An electric bonding lead has to be screwed to the tubular cage of an underwater robot. The cage needs a fixed point for it.

- The lead ends in a ring terminal for an M6 screw, which should have 10 mm of thread.
- The point sits on the aft side of an upright 304 tube, 25 mm outside with a 2 mm wall, square to it.
- The terminal must lie flat on bare metal, clear of the round tube.
- The tube must stay closed: no water may enter it here.
- Foul water, frequent washing down.
- 40 a year.

A 2 mm tube wall can't hold 10 mm of thread, and a hole in it would let water in. So the thread gets a boss of its own: a piece of 16 mm round bar, 18 mm long, parted off and tapped on the lathe.

The M6 thread is 10 mm deep on a 13 mm drilling. Under the drill's point 3.5 mm stay solid, so the hole never opens toward the tube. The flat end gives the terminal a 16 mm seat, 18 mm away from the tube.

It is 304 like the tube, so it welds without a change of metal and needs no paint that would insulate the contact. The other end is left flat. At its sides it stands about 3 mm off the round tube, and the weld fills that gap.

The model, in FreeCAD:

```python
"""Earth boss."""

import FreeCAD as App
import Part
from FreeCAD import Vector

EARTH_BOSS = (16, 18)
PITCH = {3: 0.5, 5: 0.8, 6: 1, 8: 1.25, 10: 1.5, 12: 1.75, 16: 2}
Z = Vector(0, 0, 1)


def tapped(at, along, d, depth):
    pitch = PITCH[d]
    return {"at": at, "along": along, "d": round(d - pitch + 0.01, 1), "depth": depth + 3 * pitch, "tap": d, "tap_depth": depth}


def drill(shape, h):
    """Cuts a drilled hole with its 118 degree point; a thread stands at its major diameter."""
    at, along, r = h["at"], h["along"], h["d"] / 2
    thread = Part.makeCylinder(h["tap"] / 2, h["tap_depth"], at, along)
    bore = Part.makeCylinder(r, h["depth"], at, along)
    point = Part.makeCone(r, 0, 0.6 * r, at + along * h["depth"], along)
    return shape.cut(thread).cut(bore).cut(point).removeSplitter()


EARTH_BOSS_HOLE = tapped(Vector(0, 0, EARTH_BOSS[1]), -Z, 6, 10)

boss = Part.makeCylinder(EARTH_BOSS[0] / 2, EARTH_BOSS[1])
boss = drill(boss, EARTH_BOSS_HOLE)

result = boss
Part.show(result)
```
